Two of these carry the lid of a hand-pressed tray sealer, one at each side. Datum: hinge axis, lid shut, y rearward, z up, mm.

1. Weld to the edge of the lid pan, which has its top at z = 19, a front flange at y = −319 down to z = −19 and a rear flange at y = 22 down to z = −9.
2. The machine's side wall is 5 outside the pan's edge. A bush flange and a washer share that gap.
3. Take a pressed-in hinge bush, 11.04 in diameter.
4. Hold a 28 handle tube by an M6 rod at (−392.4, −59.6).
5. Opened by 99 degrees, rest on a fixed 14 collar, then at (32, −5) in the arm's own axes. Shut, the collar is at (−9.9, −30.8). Clear it in between.
6. Loads: 100 N down at the handle when shut; 300 N at the collar when open; 800 N inward along the hinge axis.

Needed: 800 a year.

The loads from handle and collar lie in the arm's own plane, and the hinge springs push it inward close to the pan, so a flat plate on edge is enough. I laser it from 3 mm 304, which welds to the pan and leaves 2 mm for the bush flange and washer.

From the pan's front the arm cranks down at about 42 degrees to a round end, 34 mm across, that backs the handle tube. The handle's 100 N acts 73 mm beyond the pan: 7,340 / (3 x 34² / 6) = 13 MPa.

Near the hinge the lower edge steps up from z = −19 to −9. The collar sweeps in to 25.4 mm from the axis. A full-depth corner at y = 22 would reach 29 mm and hit it; the stepped one stays within 24 mm.

Behind that, a tail with its underside at z = 2 lands on the collar. It is 17 mm deep, and 300 N at 10 mm from its root gives 21 MPa. The bush hole is 11 mm, with a 3.5 mm web below it, and is drilled undersize and reamed to 11 H7 after welding; a drill alone cuts too wide for the bush's 0.04 mm of grip.

The model, in CadQuery:

```python
"""Lid arm."""

from math import cos, radians, sin, tan
import cadquery as cq

PLATE = 3
BUSH_SEAT = 11
ARM_HALF = 19
PAN_FRONT = -319
PAN_REAR = 22
NECK_Z = -9
ARM_STEP, ARM_NECK, ARM_TAIL, CRANK_ANGLE, CRANK_L = -37, -19, 38, 42, 89
CRANK_Y = PAN_FRONT - ARM_HALF * tan(radians(CRANK_ANGLE / 2))
HANDLE_Y, HANDLE_Z = CRANK_Y - CRANK_L * cos(radians(CRANK_ANGLE)), -CRANK_L * sin(radians(CRANK_ANGLE))
ARM_END_R = 17
STOP_AT = (32, -5)
COLLAR_D = 14
CLEAR = {4: 4.5, 6: 6.6, 8: 9}


def corners(body, *points):
    edges = body.edges("|X")
    return body.newObject([edges.edges(cq.selectors.NearestToPointSelector((0, y, z))).val() for y, z in points])


along_y, along_z = ARM_END_R * cos(radians(CRANK_ANGLE)), ARM_END_R * sin(radians(CRANK_ANGLE))
stop = STOP_AT[1] + COLLAR_D / 2
crank, heel = (2 * CRANK_Y - PAN_FRONT, ARM_HALF), (PAN_REAR, NECK_Z)

arm = (
    cq.Workplane("YZ")
    .workplane(offset=-PLATE / 2)
    .moveTo(ARM_TAIL, ARM_HALF)
    .lineTo(*crank)
    .lineTo(HANDLE_Y - along_z, HANDLE_Z + along_y)
    .threePointArc((HANDLE_Y - along_y, HANDLE_Z - along_z), (HANDLE_Y + along_z, HANDLE_Z - along_y))
    .lineTo(PAN_FRONT, -ARM_HALF)
    .lineTo(ARM_STEP, -ARM_HALF)
    .lineTo(ARM_NECK, NECK_Z)
    .lineTo(*heel)
    .lineTo(PAN_REAR, stop)
    .lineTo(ARM_TAIL, stop)
    .close()
    .moveTo(0, 0)
    .circle(BUSH_SEAT / 2)
    .moveTo(HANDLE_Y, HANDLE_Z)
    .circle(CLEAR[6] / 2)
    .extrude(PLATE)
)
arm = corners(arm, crank).fillet(40)
arm = corners(arm, (ARM_STEP, -ARM_HALF), (ARM_NECK, NECK_Z)).fillet(15)
arm = corners(arm, (ARM_TAIL, ARM_HALF), heel, (PAN_REAR, stop), (ARM_TAIL, stop)).fillet(2)

result = arm
```
